Behind the screw of a vertical drive sits its motor, and this part, needed 300 times a year, carries that motor and lets a toothed belt be tensioned. From the screw axis, with z toward the front, the bearing block's face has M4 screws at y ±23.5, z −2 and −20, and a 31 mm square retainer, centred on the axis, stands 3.5 mm out of it. The motor's axis is at z −62.5, adjustable by 2 mm each way; the motor lies on the block's side and has a 30 mm pilot and a 5 mm flange with plain 4.5 mm holes on a 46 mm circle, while the pulleys start 8 mm beyond the block's face and the belt pulls 70 N, 21 mm from it. There is 66 mm of width, and a wall at z −91.5.

Only 8 mm lies between the bearing block and the pulleys, and the retainer takes part of it. A thin plate with a window round the retainer fits: 4 mm mild steel S235, laser-cut, then tapped and blackened.

- **Outline:** 62 mm wide, from z 27 to −86.5. It leaves 2 mm at each side and 5 mm to the wall, or 3 mm with the motor fully back.
- **Window:** 33 × 37 mm, so the plate can slide 2 mm either way past the retainer.
- **Slots:** four of 4.5 × 8.5 mm at the block's screws, with the same 2 mm of travel.
- **Motor:** a 30.3 mm pilot hole and four M4 threads. The motor's own holes are plain, so the screws come through its flange into the plate.
- **Strength:** the belt bends the plate with 70 × 19 = 1,330 N mm. Where the window and the lower slots overlap, about 21 mm of width is left: 1,330 / (21 × 4² / 6) = 24 MPa at most. In aluminium the plate would bend three times as far.

The model, in OpenSCAD:

```openscad
// Z motor plate.
//
// Carries the motor, and slides on the bearing block to tension the belt; its four screws stand clear of belt and pulleys.
//
// x runs down the screw, and the bearing block's face is at x = -82.

$fn = 96;

clear_4 = 4.5;

half = 31;
end_holes = [for (y = [-23.5, 23.5], z = [-2, -20]) [y, z]];
head = -82;
head_top = 28;
retainer = 31;

motor_pilot = 30;
motor_circle = 46;

BELT_PITCH = 5;
BELT_LENGTH = 225;
PULLEY_TEETH = 20;
BELT_CENTRES = (BELT_LENGTH - PULLEY_TEETH * BELT_PITCH) / 2;
Z_PLATE_T = 4;
BELT_TAKE_UP = 2;

window = retainer + 2;

// A rectangle with round corners; a slot where the radius is half the width or more.
module pad(width, height, radius) {
    r = min(radius, width / 2, height / 2);
    hull()
        for (x = [-1, 1], y = [-1, 1])
            translate([x * (width / 2 - r), y * (height / 2 - r)])
                circle(r);
}

module outline() {
    low = -BELT_CENTRES - 24;
    high = head_top - 1;
    hull()
        for (side = [-1, 1]) {
            translate([side * (half - 4), low + 4]) circle(4);
            translate([side * (half - 2), high - 2]) circle(2);
        }
}

module motor_holes() {
    step = motor_circle / 2 * cos(45);
    for (x = [-step, step], y = [-step, step])
        translate([x, y])
            circle(d = 4);
}

module z_motor_plate() {
    translate([head - Z_PLATE_T, 0, 0])
        rotate([90, 0, 90])
            linear_extrude(Z_PLATE_T)
                difference() {
                    outline();
                    pad(window, window + 2 * BELT_TAKE_UP, 3);
                    for (p = end_holes)
                        translate(p)
                            pad(clear_4, clear_4 + 2 * BELT_TAKE_UP, 3);
                    translate([0, -BELT_CENTRES]) {
                        circle(d = motor_pilot + 0.3); // 40 mm servo flange
                        motor_holes();
                    }
                }
}

z_motor_plate();
```
